Electricians lift a contactor's 1.4 kg coil unit out of its pocket by hand, and this front must lock the unit down until a thumb frees it, as well as retain and cover two control terminals. Measured from the terminal screws' height and the flat front of the unit's PA6 case, the screws sit 23.5 mm either side of the middle, with 5.6 mm heads; the terminals are 8.4 mm wide, in open slots, their faces 2 mm back; the case ends 4.3 mm up, its finger opening starts 14.3 mm back, and the roof to catch under has its top 32 mm down, its underside 43.6 mm down and its rear face 4.2 mm forward. The front slides down through a mouth 60.4 mm wide; wires come from above and the screwdriver from the front, at 50 °C, and 5,000 are needed a year.

One moulding does the locking, retaining and covering. It is PA6, like the case, so the two can be welded together along the top.

Below the weld, a panel 60 mm wide and 1.5 mm thick hangs free and acts as the latch spring. Its barb, 20 mm wide and 1.3 mm proud, sits 36.8 mm below the root and overlaps the roof by 1.1 mm. Snapping in past the roof strains the plastic by 1.5 x 1.5 x 1.1 / 36.8² = 0.2%. A thumb reaches the panel only above the roof, some 16 mm below the root, and to free the barb it strains the plastic by 3 x 1.5 x 1.1 / (16 x (3 x 36.8 - 16)) = 0.3%. Both are low, so it can be worked repeatedly. The case lies 2.5 mm behind the panel and stops a heavy thumb. A slope under the barb lets the unit snap in by itself.

Two lips reach 2 mm into the case's slots and keep the terminals in. Holes of 6.2 mm admit the screwdriver. Because fingers grip the unit close behind the terminals, each has a hood over it, with only an 8 x 4 mm entry for the wire; a slide in the mould forms these entries.

CAD program (OpenSCAD, mm):

```openscad
// Coil front. Welded to the case along its top, over the terminals. Below, it is the latch: a thumb presses its barb from under the housing's roof.
// The front is -y and z points up. The terminal screws are at z = 105, and the case's flat front is at y = -79.3.

$fn = 96;
eps = 0.01;

DRAFT = 0.5;
POCKET_Y = -83.3;
CELL_Z = 61.5;
UNIT_Y = [-79.3, -4.6];
CREST_X = 30;
GRIP_X = 17;
PANEL_T = 1.5;
PANEL_Z = [54, 109.5];
PANEL_ROOT = 98;
HOOD_Y = -68;
HOOD_Z = 112.5;
BARB = 1.3;
COIL_SCREW_X = 23.5;  // A1 and A2
COIL_SCREW_Y = -77.3;
COIL_SCREW_Z = 105;
TERMINAL_W = 8.4;

low = PANEL_Z[0];
top = PANEL_Z[1];
back = POCKET_Y + PANEL_T;
case = UNIT_Y[0];
catch = CELL_Z - 0.3;

// Adds the mirror image in x.
module both_x() {
    children();
    mirror([1, 0, 0]) children();
}

// A box that stands on z = 0 and narrows upwards by the draft.
module drafted(w, h, depth) {
    inset = 2 * depth * tan(DRAFT);
    linear_extrude(height = depth, scale = [1 - inset / w, 1 - inset / h])
        square([w, h], center = true);
}

// An (x, z) profile, extruded over a span of y.
module along_y(from, to) {
    translate([0, to, 0]) rotate([90, 0, 0])
        linear_extrude(height = to - from) children();
}

// A (y, z) profile, extruded from -half to half in x.
module along_x(half) {
    translate([-half, 0, 0]) rotate([90, 0, 90])
        linear_extrude(height = 2 * half) children();
}

module panel() {
    along_y(POCKET_Y, back)
        polygon([
            [CREST_X - 3, low], [CREST_X, catch], [CREST_X, top],
            [-CREST_X, top], [-CREST_X, catch], [-CREST_X + 3, low]
        ]);
}

module barb() {
    along_x(10)
        polygon([
            [POCKET_Y, low + 2], [POCKET_Y - BARB, catch - 1], [POCKET_Y - BARB, catch],
            [POCKET_Y + PANEL_T / 2, catch], [POCKET_Y + PANEL_T / 2, low + 2]
        ]);
}

module frame() {
    along_y(back - eps, case)
        difference() {
            translate([-CREST_X, PANEL_ROOT])
                square([2 * CREST_X, top - PANEL_ROOT]);
            translate([-GRIP_X, PANEL_ROOT + 1.5])
                square([2 * GRIP_X, top - PANEL_ROOT - 3]);
            both_x()
                translate([COIL_SCREW_X - TERMINAL_W / 2, PANEL_ROOT + 2])
                    square([TERMINAL_W, top - PANEL_ROOT - 2 + eps]);
        }
}

difference() {
    union() {
        panel();
        barb();
        frame();
        both_x() {
            // hold the terminals
            translate([COIL_SCREW_X - TERMINAL_W / 2, case - 1, PANEL_ROOT])
                cube([TERMINAL_W, COIL_SCREW_Y - case + 1, 2]);
            // hoods keep fingers off the terminals
            translate([(GRIP_X + CREST_X) / 2, back - 0.8, (top - 0.1 + HOOD_Z) / 2])
                rotate([-90, 0, 0])
                    drafted(CREST_X - GRIP_X, HOOD_Z - top + 0.1, HOOD_Y - back + 0.8);
        }
    }

    // chamfer along the lower front edge
    along_x(CREST_X)
        polygon([
            [POCKET_Y, low + 2], [POCKET_Y - eps, low - eps],
            [POCKET_Y + 0.7, low - eps], [POCKET_Y + 0.7, low]
        ]);

    both_x() {
        // terminal channels under the hoods
        translate([COIL_SCREW_X, HOOD_Y + eps, top - 0.35])
            rotate([90, 0, 0])
                drafted(TERMINAL_W + 0.3, 1.3, HOOD_Y + eps - case + 0.8);

        // wire entries
        translate([COIL_SCREW_X, COIL_SCREW_Y - 1.4, HOOD_Z])
            rotate([180, 0, 0])
                drafted(8, 4, HOOD_Z - top + 1);

        // screwdriver holes
        translate([COIL_SCREW_X, POCKET_Y - eps, COIL_SCREW_Z])
            rotate([-90, 0, 0])
                cylinder(d = 6.2, h = PANEL_T + 2 * eps);
    }
}
```
